With the lid off, nobody may touch the mains parts in the right rear corner of our case. Close that corner off. The tray's own right and rear walls form two of its sides.

All positions from the case's middle (x), front face (y) and underside (z):
- supplies: x 96 to 212.4, y 49 to 151, up to z = 34;
- tray: floor at z = 1, rear wall's inner face at y = 189, right wall with screw collars to x = 218;
- lid: underside at z = 43; main board: ends at x = 83;
- M4 studs in the floor at (110, 34) and (200, 34);
- countersunk holes for M3 in the rear wall at x = 154 and 210, z = 36.3, driven from outside;
- four low-voltage leads, 1.8 thick, leave to the front at x = 154, z = 24, in a grommet for a 20 mm hole; its bore of 16 lets their plugs through.

Cooling air comes in through the right wall and must leave to the left. The part has to be earthed. 20,000 a year.

A touch guard that must also be earthed is best in metal. I use 0.8 mm galvanised steel, stamped and bent, and leave it unpainted so that toothed washers on the studs bite into zinc.

One sheet forms the top at z = 41.3, the left wall at x = 88 and the front wall at y = 41. This keeps about 7 mm of air to the supplies on the left and front and 6.5 above them. The right edge stops at 217.5, just short of the collars.

The front wall ends in a foot, 12 deep, with 4.8 holes that drop over the studs. At the rear two tabs, 12 wide, hang down inside the tray's wall. Their tapped collars give the M3 screws 1.8 of thread, so no loose nuts are needed in a closed corner.

The left wall has 88 hexagonal holes, 5 across flats: 1,900 mm² for the air, yet far too small for a finger. The front wall has a 12 mm hole, for a grommet with a bore of 8. The brief's grommet for a 20 mm hole is not safe: in its bore of 16 a 12 mm finger passes beside the four leads and reaches the supplies. A bore of 8 stops the finger and still takes the leads, which are 4.4 across as a bundle. Their plugs don't pass through it, so I ask the designer of the wiring for the smaller grommet, and for leads that are threaded through before their plugs are fitted.

The part in FreeCAD (millimetres):

```python
"""Supply cover. Closes the mains room against the tray's right and rear walls."""

import math

import FreeCAD as App
import Part
from FreeCAD import Vector

D = 191
T = 1  # sheet of tray and lid, and its inside bend radius
REAR = D - T
M3 = 3
COLLAR_H = 1
CELL_AF = 5
COVER_X, COVER_Y, COVER_H, COVER_T, COVER_FOOT = (88, 217.5), (41, REAR - T), 41.3, 0.8, 12
COVER_STUDS = [(110, 34), (200, 34)]
COVER_TAB_X, COVER_TAB, COVER_SCREW_Z = (154, 210), (12, 9.5), 36.3  # screwed to the rear wall
BUSH_X = 154
BUSH_Z = 24
BUSH_D = 12  # for a grommet with a bore of 8, which stops a finger
M4 = 4

(left, right), (front, rear), bend = COVER_X, COVER_Y, 2 * COVER_T
under = COVER_H - COVER_T  # underside of the top sheet


def sheet(outline, direction):
    """Extrude a closed outline. A point is reached by a line, a pair (point, centre) by an arc."""
    edges = []
    start = outline[0]
    for step in outline[1:] + outline[:1]:
        if isinstance(step, tuple):
            end, centre = step
            radius = (start - centre).Length
            middle = centre + ((start + end) * 0.5 - centre).normalize() * radius
            edges.append(Part.Arc(start, middle, end).toShape())
        else:
            end = step
            edges.append(Part.LineSegment(start, end).toShape())
        start = end
    return Part.Face(Part.Wire(edges)).extrude(direction)


# left wall and top
y = front + bend
centre = Vector(left + bend, y, COVER_H - bend)
cover = sheet(
    [
        Vector(left, y, T),
        Vector(left, y, COVER_H - bend),
        (Vector(left + bend, y, COVER_H), centre),
        Vector(right, y, COVER_H),
        Vector(right, y, under),
        Vector(left + bend, y, under),
        (Vector(left + COVER_T, y, COVER_H - bend), centre),
        Vector(left + COVER_T, y, T),
    ],
    Vector(0, rear - front - 2 * bend, 0),
)

# front wall and foot
x = left + bend
foot_centre = Vector(x, front - COVER_T, T + bend)
top_centre = Vector(x, front + bend, COVER_H - bend)
front_wall = sheet(
    [
        Vector(x, front - COVER_FOOT, T),
        Vector(x, front - COVER_T, T),
        (Vector(x, front + COVER_T, T + bend), foot_centre),
        Vector(x, front + COVER_T, COVER_H - bend),
        (Vector(x, front + bend, under), top_centre),
        Vector(x, front + 5, under),
        Vector(x, front + 5, COVER_H),
        Vector(x, front + bend, COVER_H),
        (Vector(x, front, COVER_H - bend), top_centre),
        Vector(x, front, T + bend),
        (Vector(x, front - COVER_T, T + COVER_T), foot_centre),
        Vector(x, front - COVER_FOOT, T + COVER_T),
    ],
    Vector(right - left - bend, 0, 0),
)
cover = cover.fuse(front_wall)

# rear tabs
for tab_x in COVER_TAB_X:
    x = tab_x - COVER_TAB[0] / 2
    centre = Vector(x, rear - bend, COVER_H - bend)
    tab = sheet(
        [
            Vector(x, rear - 5, COVER_H),
            Vector(x, rear - bend, COVER_H),
            (Vector(x, rear, COVER_H - bend), centre),
            Vector(x, rear, COVER_H - COVER_TAB[1]),
            Vector(x, rear - COVER_T, COVER_H - COVER_TAB[1]),
            Vector(x, rear - COVER_T, COVER_H - bend),
            (Vector(x, rear - bend, under), centre),
            Vector(x, rear - 5, under),
        ],
        Vector(COVER_TAB[0], 0, 0),
    )
    cover = cover.fuse(tab)

# threaded collars on the inside of the tabs
for x in COVER_TAB_X:
    screw = Vector(x, rear, COVER_SCREW_Z)
    inward = Vector(0, -1, 0)
    cover = cover.fuse(Part.makeCylinder((M3 + COVER_T) / 2, COVER_T + COLLAR_H, screw, inward))
    cover = cover.cut(Part.makeCylinder(M3 / 2, COVER_T + COLLAR_H, screw, inward))

# honeycomb vent in the left wall
radius = CELL_AF / math.cos(math.radians(30)) / 2
corners = [
    Vector(left, radius * math.cos(math.radians(60 * k)), radius * math.sin(math.radians(60 * k)))
    for k in range(6)
]
cell = Part.Face(Part.makePolygon(corners + corners[:1])).extrude(Vector(COVER_T, 0, 0))
honeycomb = [
    cell.translated(Vector(0, front + 11 + 6 * i, 9 + 7 * j + 3.5 * (i % 2)))
    for i in range(22)
    for j in range(4)
]
cover = cover.cut(honeycomb)

# cable bush in the front wall
bush = Part.makeCylinder(BUSH_D / 2, COVER_T, Vector(BUSH_X, front, BUSH_Z), Vector(0, 1, 0))
cover = cover.cut(bush)

# stud holes in the foot
studs = [Part.makeCylinder((M4 + 0.8) / 2, COVER_T, Vector(x, y, T)) for x, y in COVER_STUDS]
cover = cover.cut(studs)

result = cover.removeSplitter()
Part.show(result)
```
